At the rear of a servo motor an angle encoder needs a lid that keeps out dust and water to IP67 and carries the signal receptacle. The lid sits on a flat face of the rear bracket, the datum, round a collar 75 mm across and 5.5 mm high that has an O-ring in its side; the bracket has four M4 threads on a 100 mm circle, at 45° to the vertical. Encoder and wires fill a space 65 mm across and 32 mm high above the datum. The receptacle points straight up, its axis 24.5 mm behind the datum and 20 mm left of the shaft seen from behind, with its flange's underside 42.8 mm above the shaft's axis. That flange is 20 mm square with M2.5 holes 15 mm apart, and its 12 mm body reaches 6 mm down. Inside it gets to about 100 °C; 6,000 are made a year.

A drum with a side boss and screw ears suits a die-casting in A380, with one slide for the boss.

The bore is turned to 75 mm and 6 mm deep, so the lid rests on the bracket's face and clears the 5.5 mm collar. A chamfer at its mouth eases it over the O-ring. Above the bore the room narrows by 1.7° a side so that the core draws, and still leaves 72 mm across and 33.2 mm of height for the encoder and its wires. The drum's wall is about 2.7 mm at its thinnest, beside the bore, and the roof is 2.8 mm.

The boss is 21 mm square to carry the 20 mm flange. Its cored hole is 13 mm at the top, which clears the receptacle's body. A milled seat, 16 mm across and 1.15 mm deep, squeezes a 1.5 mm O-ring by 23 %, and the M2.5 threads lie outside it. Four ears, 4 mm thick, take the M4 screws.

The model, in build123d:

```python
"""Encoder cover, built about the shaft's axis: z = 0 is the bracket's face, Z points to the rear and Y is up."""

import math
from build123d import *

STOCK = 0.6  # left on cast faces that are machined
DRAFT, CORE_DRAFT = 1.5, 3  # outside and inside of die castings
BLEND_R = 0.8  # their inside corners
PITCH = {2.5: 0.45, 3: 0.5, 4: 0.7, 5: 0.8}
CLEAR = {2.5: 2.9, 3: 3.4, 4: 4.5, 5: 5.5}
GROOVE_DEPTH = 1.15
SIDE = 130
SEAT_D = 86
COLLAR_OD = 75
COLLAR_H = 5.5
CAP_D, CAP_H, CAP_WALL, CAP_FOOT_T = 80.5, 36, 2.8, 4
CAP_PCD = 100
CAP_EAR_D = 9
BOSS_W, BOSS_ACROSS, BOSS_Z, BOSS_TOP = 21, -20, 24.5, 42.8
BOSS_HOLE, BOSS_SEAL_D, BOSS_TAP = 13, 16, 5.3
SIGNAL_HOLES = 15
UP = (Align.CENTER, Align.CENTER, Align.MIN)
DOWN = (Align.CENTER, Align.CENTER, Align.MAX)


def polar(radius, angle):
    return radius * math.cos(math.radians(angle)), radius * math.sin(math.radians(angle))


def square(pitch):
    return [(x * pitch / 2, y * pitch / 2) for x, y in ((1, 1), (-1, 1), (-1, -1), (1, -1))]


def lean(depth, angle=CORE_DRAFT):
    """What a drafted diameter gains over a depth."""
    return 2 * depth * math.tan(math.radians(angle))


CAP_SCREWS = [polar(CAP_PCD / 2, a) for a in range(45, 360, 90)]


def turned(outline, mode=Mode.ADD, radius=0):
    """Revolves a closed outline about Z; radius rounds its corners off the axis."""
    with BuildSketch(Plane.XZ) as half:
        Polygon(*[(d / 2, z) for d, z in outline], align=None)
        if radius:
            fillet([v for v in half.vertices() if v.X > 0.01], radius)
    revolve(half.sketch, Axis.Z, mode=mode)


def turn_off(outline, clear_z):
    """Removes all between an open outline and the plane clear_z."""
    turned([(outline[0][0], clear_z), *outline, (outline[-1][0], clear_z)], Mode.SUBTRACT)


def drill_depth(size, thread):
    return thread + 3 * PITCH[size]


def tapped(size, thread):
    """A blind tapped hole, down from each current location."""
    core = size - PITCH[size]
    Cylinder(size / 2, thread, align=DOWN, mode=Mode.SUBTRACT)
    Cylinder(core / 2, drill_depth(size, thread), align=DOWN, mode=Mode.SUBTRACT)
    with Locations((0, 0, -drill_depth(size, thread))):
        Cone(0, core / 2, 0.3 * core, align=DOWN, mode=Mode.SUBTRACT)


def drafted(sketch, z0, z1, angle=DRAFT, mode=Mode.ADD):
    """Extrudes each face of a sketch from z0 to z1, narrowing on the way."""
    root, bodies = Plane(origin=(0, 0, z0), z_dir=(0, 0, z1 - z0)), []
    for face in sketch.faces():
        with BuildPart() as body:
            extrude(Pos(0, 0, z0) * face, abs(z1 - z0), dir=root.z_dir)
            draft([side for side in body.faces() if abs(side.normal_at().Z) < 0.5], root, angle)
        bodies.append(body.part)
    add(bodies, mode=mode)


def blend(part, radius=BLEND_R, within=SIDE):
    """Rounds the inside corners of a casting or a moulding, out to a distance from its axis."""
    normals = {}
    for face in part.faces():
        for edge in face.edges():
            normals.setdefault(edge, []).append(face.normal_at(edge @ 0.5))
    sharp = {edge: n[0] - n[1] for edge, n in normals.items() if len(n) == 2 and n[0].dot(n[1]) < 0.8}
    fillet([edge for edge, way in sharp.items() if math.hypot((edge @ 0.5).X, (edge @ 0.5).Y) < within and part.is_inside(edge @ 0.5 + way * 0.02)], radius)


def eared(d, pcd, ear_d, count, start):
    """A round foot with screw ears."""
    with BuildSketch() as foot:
        Circle(d / 2)
        with PolarLocations(pcd / 4, count, start):
            SlotCenterToCenter(pcd / 2, ear_d)
        fillet([v for v in foot.vertices() if abs(math.hypot(v.X, v.Y) - d / 2) < 0.01], 2)
    return foot.sketch


CAP_BORE = [(COLLAR_OD + 0.8, 0), (COLLAR_OD, 1.1), (COLLAR_OD, COLLAR_H + 0.5), (COLLAR_OD - 3, COLLAR_H + 0.5)]
CAP_ROOM_D, CAP_ROOF = COLLAR_OD - 0.8, CAP_H - CAP_WALL
CAP_ROOM = [(0, -3), (CAP_ROOM_D, -3), (CAP_ROOM_D - lean(CAP_ROOF + 3, 1.7), CAP_ROOF), (0, CAP_ROOF)]
BOSS_FACE = Plane(origin=(BOSS_ACROSS, BOSS_TOP, BOSS_Z), x_dir=(1, 0, 0), z_dir=(0, 1, 0))
BOSS_FOOT = 22  # the boss runs into the drum above this height


def encoder_cover_casting():
    with BuildPart() as casting:
        with Locations((0, 0, CAP_FOOT_T)):
            Cone(CAP_D / 2, (CAP_D - lean(CAP_H - CAP_FOOT_T, 1)) / 2, CAP_H - CAP_FOOT_T, align=UP)
        fillet(casting.edges().sort_by(Axis.Z)[-1], 2)
        drafted(eared(SEAT_D, CAP_PCD, CAP_EAR_D, 4, 45), -STOCK, CAP_FOOT_T, CORE_DRAFT)
        with BuildSketch(BOSS_FACE.offset(STOCK)):
            RectangleRounded(BOSS_W, BOSS_W, 1.5)
        with BuildSketch(BOSS_FACE.offset(BOSS_FOOT - BOSS_TOP)):
            RectangleRounded(BOSS_W + lean(BOSS_TOP - BOSS_FOOT, DRAFT), BOSS_W + lean(BOSS_TOP - BOSS_FOOT, DRAFT), 2)
        loft()
        turned(CAP_ROOM, Mode.SUBTRACT, 1.5)
        with Locations(BOSS_FACE.offset(STOCK)):
            Cone((BOSS_HOLE - lean(BOSS_TOP - BOSS_FOOT, 2.3)) / 2, BOSS_HOLE / 2, BOSS_TOP - BOSS_FOOT + STOCK, align=DOWN, mode=Mode.SUBTRACT)
        blend(casting.part)
    return casting.part


with BuildPart() as cover:
    add(encoder_cover_casting())
    turn_off([(CAP_PCD + 2 * CAP_EAR_D, 0), *CAP_BORE], -2)
    with Locations(BOSS_FACE):
        Box(BOSS_W + 1, BOSS_W + 1, 2 * STOCK, align=UP, mode=Mode.SUBTRACT)
        Cylinder(BOSS_SEAL_D / 2, GROOVE_DEPTH, align=DOWN, mode=Mode.SUBTRACT)
        with Locations(square(SIGNAL_HOLES)):
            tapped(2.5, BOSS_TAP)
    with Locations(CAP_SCREWS):
        Hole(CLEAR[4] / 2)

result = cover.part
```
